This bed carries the lift of a robot with a 600 kg payload; from its centre, with y to the rear, three ball-screw housings (64 mm wide, 42 mm spigot, four M6 at 45° on 52) stand on a 300 mm circle at 270°, 45° and 135°, three 25 mm guide posts (M8 end, 56 mm feet with four M6 at 45° on 42) at 90°, 225° and 315°, and a 20 mm idler pin (M8) at (-38, 225). It also takes a motor bracket (M6 at x -98 and 106, y 227 and 259), a camera bridge (M5 at ±85, ±18), a sensor bracket (M5 at x -78, y -164 and -136) and, through its middle, a 90 mm tube. Below are 16 mm ribs at x ±115, with M8 threads at y -170, -45 and 190 and 6 mm dowels at y 30, their pitch within 1 mm, and a cross rib under the front screw, which presses with 5.5 kN; 500 a year.

The screws and posts must stay parallel, so their seats belong in one piece and one milling set-up. A laser-cut blank of 12 mm 6061-T6 gives the outline.

The bed is 256 mm wide and grows to 280 mm at four ears, because the housings and post feet beside the ribs reach up to 138 mm from the centreline. The rear screws stand almost over the ribs and the front one over the cross rib, so the plate hardly has to bridge the load.

Housings, posts and idler pin are screwed from below. Their holes are countersunk, since a raised head would hold the bed off the ribs. The posts and pin also sit in bores 4 mm deep.

One dowel gets a round hole and the other a slot with 1 mm of play each way, which absorbs the pitch error without losing the bed's angle. The three M8 screw holes on the slot's side, at x -115, follow it: 9 mm round, they would give an M8 screw only 0.5 mm each way, so with the ribs 1 mm off pitch the screws would miss their threads by 0.5 mm. These three are therefore slots 9 mm wide and 11 mm long in x, which give 1.5 mm each way, with washers under the heads. A 110 mm eye clears the tube, and three windows save about half a kilogram.

The part in CadQuery (millimetres):

```python
"""Lift bed."""

import math
import cadquery as cq

RIB_X = 115
LIFT_CIRCLE, SCREW_ANGLES, GUIDE_ANGLES = 300, (270, 45, 135), (90, 225, 315)
BED_T, BED_W, BED_FRONT, BED_REAR, BED_EYE = 12, 280, -190, 278, 110
BED_SCREWS_Y, BED_DOWEL_Y, PILOT_H = (-170, -45, 190), 30, 4
DOWEL_SLOT = 2  # one dowel stands in a hole and the other in a slot toward it, which takes 1 of pitch error each way; the screws on its side have slots too
HOUSING_PILOT = 42
HOUSING_CIRCLE = 52
LIFT_DRIVE = (4, 243)
IDLER = (-38, 225)
IDLER_PIN_D = 20
GUIDE_D = 25
POST_FOOT_CIRCLE = 42
BRACKET_BOLTS = (204, 32)
SENSOR_WALL_X = -64
SENSOR_FEET = [(-14, -14), (-14, 14)]
BRIDGE_BOLTS = (170, 36)
CLEAR = {3: 3.4, 4: 4.5, 5: 5.5, 6: 6.6, 8: 9}
SUNK_HEAD = {6: (13.44, 4), 8: (17.92, 5)}  # ISO 10642
DOWEL_HOLE = 6.03
SLIP = 0.04
LEAD_IN = 0.5
SIDES = (1, -1)  # the robot's left is +x


def polar(radius, angle, about=(0, 0)):
    return (about[0] + radius * math.cos(math.radians(angle)), about[1] + radius * math.sin(math.radians(angle)))


def circle_of(diameter, count, start=0, about=(0, 0)):
    return [polar(diameter / 2, start + 360 * k / count, about) for k in range(count)]


def corners(across, along, about=(0, 0)):
    return [(about[0] + i * across / 2, about[1] + j * along / 2) for j in (-1, 1) for i in (1, -1)]


def shifted(points, by):
    return [(x + by[0], y + by[1]) for x, y in points]


SCREWS = [polar(LIFT_CIRCLE / 2, a) for a in SCREW_ANGLES]
GUIDES = [polar(LIFT_CIRCLE / 2, a) for a in GUIDE_ANGLES]
HOUSING_BOLTS = [p for at in SCREWS for p in circle_of(HOUSING_CIRCLE, 4, 45, at)]
FOOT_BOLTS = [p for at in GUIDES for p in circle_of(POST_FOOT_CIRCLE, 4, 45, at)]
BED_BOLTS = [(s * RIB_X, y) for s in SIDES for y in BED_SCREWS_Y]
BED_DOWELS = [(s * RIB_X, BED_DOWEL_Y) for s in SIDES]
SENSOR_BOLTS = shifted(SENSOR_FEET, (SENSOR_WALL_X, SCREWS[0][1]))
TOP = cq.Workplane("XY", origin=(0, 0, BED_T))
UNDERSIDE = cq.Workplane(cq.Plane((0, 0, 0), (1, 0, 0), (0, 0, -1)))


def below(points):
    """Places on the face that looks down, where local y is reversed."""
    return [(x, -y) for x, y in points]


def make_lift_bed():
    posts = [*GUIDES, IDLER]
    ear = [(BED_W / 2 - 12, 50), (BED_W / 2, 70), (BED_W / 2, 140), (BED_W / 2 - 12, 160)]
    half = [(BED_W / 2 - 12, BED_FRONT), *[(x, -y) for x, y in ear[::-1]], *ear, (BED_W / 2 - 12, BED_REAR)]
    bed = (
        cq.Workplane("XY")
        .polyline([*half, *[(-x, y) for x, y in half[::-1]]])
        .close()
        .extrude(BED_T)
        .edges("|Z")
        .fillet(12)
    )
    bed = bed.copyWorkplane(TOP).pushPoints([(0, 0)]).hole(BED_EYE)
    for (x, y), (width, height) in (((0, 94), (120, 52)), ((0, -86), (130, 36)), ((30, 226), (86, 76))):
        window = (
            cq.Workplane("XY")
            .box(width, height, BED_T, centered=(True, True, False))
            .edges("|Z")
            .fillet(12)
            .translate((x, y, 0))
        )
        bed = bed.cut(window)

    # Fitting bores with a lead-in.
    bed = (
        bed.copyWorkplane(TOP)
        .pushPoints(SCREWS)
        .hole(HOUSING_PILOT)
        .pushPoints(GUIDES)
        .circle((GUIDE_D + SLIP / 2) / 2)
        .cutBlind(-PILOT_H)
        .pushPoints([IDLER])
        .circle(IDLER_PIN_D / 2)
        .cutBlind(-PILOT_H)
        .faces(">Z")
        .edges("%CIRCLE")
        .filter(lambda e: e.IsClosed() and e.radius() < BED_EYE / 4)
        .chamfer(LEAD_IN)
    )

    bed = (
        bed.copyWorkplane(UNDERSIDE)
        .pushPoints(below(posts))
        .cskHole(CLEAR[8], SUNK_HEAD[8][0], 90)
        .pushPoints(below(HOUSING_BOLTS + FOOT_BOLTS))
        .cskHole(CLEAR[6], SUNK_HEAD[6][0], 90)
        .pushPoints(below(BED_DOWELS[:1]))
        .cskHole(DOWEL_HOLE, DOWEL_HOLE + 2 * LEAD_IN, 90)
    )

    # Slots in x, which take the ribs' pitch error.
    bed = (
        bed.copyWorkplane(TOP)
        .pushPoints(BED_DOWELS[1:])
        .slot2D(DOWEL_SLOT + DOWEL_HOLE, DOWEL_HOLE)
        .cutBlind(-BED_T)
        .pushPoints(BED_BOLTS[3:])
        .slot2D(DOWEL_SLOT + CLEAR[8], CLEAR[8])
        .cutBlind(-BED_T)  # washers lie under these three heads
    )

    return (
        bed.copyWorkplane(TOP)
        .pushPoints(BED_BOLTS[:3])
        .hole(CLEAR[8])
        .pushPoints(corners(*BRACKET_BOLTS, LIFT_DRIVE))
        .hole(6)
        .pushPoints(corners(*BRIDGE_BOLTS) + SENSOR_BOLTS)
        .hole(5)
    )


result = make_lift_bed()
```
